Hand tools enter a glovebox through a small airlock, a stainless tube of 150 mm bore with a 3 mm wall, and each end of it needs a seat for a lift-off lid. The lid is 176 mm across, has an O-ring in a groove from 158.6 to 168.8 mm and a spigot that enters the bore by 4 mm, and is held by a bar that hooks behind two opposite pins, 8 mm thick, with their axes 8.5 mm behind the sealing face. Pumped down to 0.1 mbar, the lock pulls the lid on with 0.0196 m² x 101 kPa = 2.0 kN; one seat has its face only 20 mm from the box's end panel, and 120 are needed a year.

The tube ends at 156 mm across, inside the O-ring's groove, so each end gets a ring: 176 mm outside like the lid, 150 inside like the tube. Its 13 mm face leaves the lid 4.3 mm to bear on inside the groove and 3.6 outside.

The ring is 15 mm thick. That gives the pins' holes 4.4 mm of metal toward the sealing face and 2.4 behind, which a chamfer thins to about 1 at the rim, and keeps the ring 5 mm off the end panel. The two holes, 8.1 mm, are drilled in one line across the ring, so the bar pulls evenly on both pins, and each pin is held over the full 13 mm of wall. The holes also open the lock, to the air at its outer end and to the box at its inner one, and an 8 mm pin has 0.1 mm of play in them, so each pin is welded in at the rim, gas-tight all round.

It is turned from thick 304 tube, which saves cutting out the middle and welds to the lock. Face and bore are finished in one chucking, so the lid's spigot and O-ring sit true to each other.

The model, in CadQuery:

```python
"""Lid seat."""

import cadquery as cq

MINI_BORE = 150
MINI_RING_D = 176
MINI_RING_T = 15
LID_PIN = (8, 23)
LID_PIN_Z = -8.5

seat = (
    cq.Workplane("XZ")
    .polyline([
        (MINI_BORE / 2, -MINI_RING_T),
        (MINI_RING_D / 2 - 3, -MINI_RING_T),
        (MINI_RING_D / 2, 1.5 - MINI_RING_T),
        (MINI_RING_D / 2, 0),
        (MINI_BORE / 2, 0),
    ])
    .close()
    .revolve(360, (0, 0, 0), (0, 1, 0))
)

pin_hole = (
    cq.Workplane("XZ", origin=(0, 0, LID_PIN_Z))
    .circle((LID_PIN[0] + 0.1) / 2)
    .extrude(MINI_RING_D, both=True)
)

result = seat.cut(pin_hole)
```
